The lifting screw of a palletizing robot hangs in two ball bearings, and its lock nut cannot reach them. Fill the gap.

Measure upward from the top face of the upper bearing's inner ring, which is 30 mm in bore and about 40 mm across its face. A fixed cover with a 41 mm bore surrounds the 30 mm journal up to 11 mm. The lock nut, M30 × 1.5, is 45 mm across and 12 mm high, and must turn clear above that cover. A pulley begins at 28 mm.

The whole pull of the screw, 12 kN at its peak, goes from nut to bearing through this part, which turns with the screw at 750 rpm. Dust should find little way in past it.

The nut must clear the cover at 11 mm and stay under the pulley at 28 mm. With 12 mm for the nut, that allows a length between 11 and 16 mm. I choose 14 mm, which leaves 3 mm over the cover and 2 mm under the pulley.

It is a plain sleeve, turned from C45. The outside is 40 mm: it covers the inner ring's face without touching the parts that stand still, and it leaves a gap of only 0.5 mm in the cover's bore, which keeps most dust out. The bore is 30.2 mm, so it slides over the journal.

The smallest bearing face, inside the 0.4 mm chamfers, is 452 mm². The peak pull gives 12,000 / 452 = 27 MPa there, to which the nut's own tightening is added. The two end faces must be parallel, or the nut would bend the screw's end.

The model, in build123d:

```python
"""Bearing spacer."""

from build123d import *

UP, DOWN, RIGHT, LEFT, FRONT, BACK = (0, 0, 1), (0, 0, -1), (1, 0, 0), (-1, 0, 0), (0, 1, 0), (0, -1, 0)
SCREW_D = 40
BEARING_7206 = (30, 62, 16)
SPACER_H = 14


def facing(way, x=0.0, y=0.0, z=0.0):
    """A frame whose z looks that way; on upright faces its y is up."""
    across = {UP: RIGHT, DOWN: RIGHT, BACK: RIGHT, FRONT: LEFT, RIGHT: FRONT, LEFT: BACK}[way]
    return Plane((x, y, z), across, way).location


def turned(*profile, at=(0, 0), mode=Mode.ADD):
    """Revolves corners (diameter, z) or (diameter, z, chamfer) about an upright axis."""
    points = [Vector(corner[0] / 2, corner[1]) for corner in profile]
    outline = []
    for k, corner in enumerate(profile):
        near = (points[k - 1], points[(k + 1) % len(points)])
        outline += [points[k] + (p - points[k]).normalized() * corner[2] for p in near] if len(corner) > 2 else [points[k]]
    with BuildSketch(Plane(facing(BACK, *at))) as section:
        Polygon(*outline, align=None)
    revolve(section.sketch, Axis((*at, 0), UP), mode=mode)


bore = BEARING_7206[0] + 0.2
outside = SCREW_D
length = SPACER_H

with BuildPart() as p:
    turned((bore, 0, 0.4), (outside, 0, 0.4), (outside, length, 0.4), (bore, length, 0.4))

result = p.part
```
